Holds one motor and one rotor shaft of a toy quadcopter in mesh; 200,000 a year. Origin: shaft axis on the shells' seam, +x outboard.

- Two bushes, 3.2 × 3.0 mm, 4.4 flanges, seated at z −2.7 and 16.3.
- Motor: 8.5 mm can, axis at x −11.55 within a 0.11 zone, lower face at −4.3. A 4.1 mm pinion passes below.
- Gear teeth below rise to −5.5.
- Lower supports at z −1.7, out to radius 12.5: 1.0 wide at ±135° from 11.2, 3.2 wide at ±45° from 9.7. Hold-downs at 1.25, at 0° and ±110°.
- Drum radius 12.2. Below −1.2 the motor's pocket is a lobe centred at x −12.3, radius 4.77 shrinking to 4.36 at −5.1. Above −1.2 it leaves a radius of 5.15 free about the motor's axis, up to 2.6.
- Upper shell centres the top in a 5.3 bore.
- Must stand upright before closing: ledge at −2.2 from x −17.0, clear to −18.4.
- 0.62 N lift, 7.2 mN·m.

The gears only mesh well if both axes come from one piece, so shaft tube and motor cup are a single acetal moulding. Acetal also keeps a press fit and tolerates the strain.

The tube runs the full 19 mm between the bushes, with 3.11 mm seats at its ends. It narrows to 5.1 mm at the top to enter the shell's bore. The cup's bore is 8.41 mm, which stretches it 0.09/8.41 = 1.1%, and it takes 6.6 mm of the can. The upper 3.3 mm is a closed ring. Below that, two windows clear the sides of the narrowing lobe.

A 1.1 mm web ties cup to tube, and three 0.8 mm spokes reach a ring 24.3 mm across. Notches in the ring drop over the four supports; the narrow pair stops it turning. A lug behind the cup rests on the ledge, so the drive stands by itself until the shell closes.

CAD program (FreeCAD, mm):

```python
"""Carrier. Shaft tube, motor cup and spoked ring; its heights count from the seam."""

import math
import FreeCAD as App
import Part
from FreeCAD import Vector

WALL = 1.0
DRAFT = 0.6
FIRM_PRESS = 0.09
SLIP = 0.1
LEAD_IN = 0.3
END_FLOAT = 0.2
CLEAR = 0.3
POD_DRAFT = 3
SEAT_RIB_ANGLES = (135, 225)
MODULE = 0.3
PINION_TEETH = 11
GEAR_TEETH = 66
MOTOR_X = -MODULE * (PINION_TEETH + GEAR_TEETH) / 2
GEAR_Z = -7.2
GEAR_HUB_L = 3.8
MOTOR_D = 8.5
MOTOR_Z = -4.3
BUSH_D = 3.2
BUSH_L = 3.0
BUSH_FLANGE_T = 0.5
TUBE_BOTTOM = GEAR_Z + GEAR_HUB_L + END_FLOAT + BUSH_FLANGE_T
TUBE_TOP = 16.3
TUBE_R = 2.8
TUBE_TOP_R = 2.55
RING_R = 12.15
RING_T = 0.9
RING_TOP = 1.2
RING_SEAT = -1.7
SPOKE_ANGLES = (0, 90, 270)
SPOKE_T = 0.8
SPOKE_H = 2.8
CUP_WALL = 0.8
CUP_TOP = 2.3
CUP_BAND_Z = -1  # above this the cup is a closed ring
CUP_HOLE_D = 5.2
CUP_WINDOW = (80, 152)  # angles about the motor
CUP_TAIL_W = 2.6
CUP_BORE_R = (MOTOR_D - FIRM_PRESS) / 2
CUP_R = CUP_BORE_R + CUP_WALL
TAIL_TOP = -3.2
EAR_ANGLE = 45
EAR_BOSS_W = 3.2
BOSS_D = 3.5
LEG_SCREW_X = -20.2


def tan(degrees):
    return math.tan(math.radians(degrees))


ORIGIN = Vector(0, 0, 0)
AXIS_Z = Vector(0, 0, 1)
EARS = (-EAR_ANGLE, EAR_ANGLE)


def post(diameter, start, end, draft=DRAFT):
    """A drafted round post along z that has this diameter at start and widens toward end."""
    radii = diameter / 2, diameter / 2 + abs(end - start) * tan(draft)
    low, high = radii if end > start else radii[::-1]
    return Part.makeCone(low, high, abs(end - start), Vector(0, 0, min(start, end)))


def revolved(points, angle=360):
    """A closed outline of (radius, height) points, revolved about z."""
    corners = [Vector(r, 0, z) for r, z in points]
    section = Part.Face(Part.makePolygon(corners + corners[:1]))
    return section.revolve(ORIGIN, AXIS_Z, angle)


def ring_notches():
    """The ring's seats: narrow ones key it on the lower shell's 1.0 mm supports, wide ones lie on its 3.2 mm supports."""
    notches = []
    for angles, width in ((SEAT_RIB_ANGLES, WALL + SLIP), (EARS, EAR_BOSS_W + CLEAR)):
        corner = Vector(RING_R - 1.5 * RING_T, -width / 2, RING_SEAT - 2 * WALL)
        notch = Part.makeBox(2 * RING_T, width, 2 * WALL, corner)
        notches += [notch.rotated(ORIGIN, AXIS_Z, angle) for angle in angles]
    return notches


def cup_windows():
    """The two windows under the motor cup's ring, where the pocket's lobe narrows."""
    low, (first, last) = MOTOR_Z - CUP_WALL, CUP_WINDOW
    window = revolved([(CUP_BORE_R, CUP_BAND_Z), (CUP_BORE_R - CLEAR, low), (CUP_R + WALL, low), (CUP_R + WALL, CUP_BAND_Z)], last - first)
    return [window.rotated(ORIGIN, AXIS_Z, angle).translated(Vector(MOTOR_X, 0, 0)) for angle in (first, -last)]


seat, middle = (BUSH_D - FIRM_PRESS) / 2, (TUBE_BOTTOM + TUBE_TOP) / 2

ring = revolved([(RING_R - RING_T, TUBE_BOTTOM), (RING_R, TUBE_BOTTOM), (RING_R - SLIP / 2, RING_TOP), (RING_R - RING_T + SLIP / 2, RING_TOP)])
for notch in ring_notches():
    ring = ring.cut(notch)

spoke = Part.makeBox(RING_R - RING_T / 2, SPOKE_T, SPOKE_H, Vector(0, -SPOKE_T / 2, TUBE_BOTTOM))
spokes = [spoke.rotated(ORIGIN, AXIS_Z, angle) for angle in SPOKE_ANGLES]

half_low = (WALL + SLIP) / 2
half_high = half_low - (CUP_TOP - TUBE_BOTTOM) * tan(DRAFT)
web = Part.Face(Part.makePolygon([
    Vector(0, -half_low, TUBE_BOTTOM),
    Vector(0, half_low, TUBE_BOTTOM),
    Vector(0, half_high, CUP_TOP),
    Vector(0, -half_high, CUP_TOP),
    Vector(0, -half_low, TUBE_BOTTOM),
])).extrude(Vector(MOTOR_X, 0, 0))

tube = revolved([(0, TUBE_BOTTOM), (TUBE_R, TUBE_BOTTOM), (TUBE_TOP_R, TUBE_TOP - LEAD_IN), (TUBE_TOP_R - LEAD_IN, TUBE_TOP), (0, TUBE_TOP)])

# Motor cup: a closed ring grips the can. Its tail rests on the ledge, so that the drive stands upright in the open shell
tail_l = MOTOR_X - LEG_SCREW_X - BOSS_D / 2 - CLEAR
cup = [
    post(2 * CUP_R, CUP_TOP, TUBE_BOTTOM),
    post(2 * (CUP_R - SLIP), MOTOR_Z - CUP_WALL, TUBE_BOTTOM, POD_DRAFT),
    Part.makeBox(tail_l, CUP_TAIL_W, WALL, Vector(-tail_l, -CUP_TAIL_W / 2, TAIL_TOP + WALL)),
]
cup = [shape.translated(Vector(MOTOR_X, 0, 0)) for shape in cup]

carrier = ring.multiFuse(spokes + [web, tube] + cup).removeSplitter()

pocket = revolved([
    (0, MOTOR_Z - CUP_WALL),
    (CUP_HOLE_D / 2, MOTOR_Z - CUP_WALL),
    (CUP_HOLE_D / 2, MOTOR_Z),
    (CUP_BORE_R, MOTOR_Z),
    (CUP_BORE_R, CUP_TOP - LEAD_IN / 2 / tan(30)),
    (CUP_BORE_R + LEAD_IN / 2, CUP_TOP),
    (0, CUP_TOP),
])
carrier = carrier.cut(pocket.translated(Vector(MOTOR_X, 0, 0)))
for window in cup_windows():
    carrier = carrier.cut(window)

bore = revolved([
    (0, TUBE_BOTTOM),
    (seat + LEAD_IN / 2, TUBE_BOTTOM),
    (seat, TUBE_BOTTOM + LEAD_IN),
    (seat, TUBE_BOTTOM + BUSH_L + SLIP),
    (seat - 2 * SLIP, TUBE_BOTTOM + BUSH_L + SLIP),
    (seat - 3 * SLIP, middle),
    (seat - 2 * SLIP, TUBE_TOP - BUSH_L - SLIP),
    (seat, TUBE_TOP - BUSH_L - SLIP),
    (seat, TUBE_TOP - LEAD_IN),
    (seat + LEAD_IN / 2, TUBE_TOP),
    (0, TUBE_TOP),
])
carrier = carrier.cut(bore)

result = carrier.removeSplitter()
Part.show(result)
```
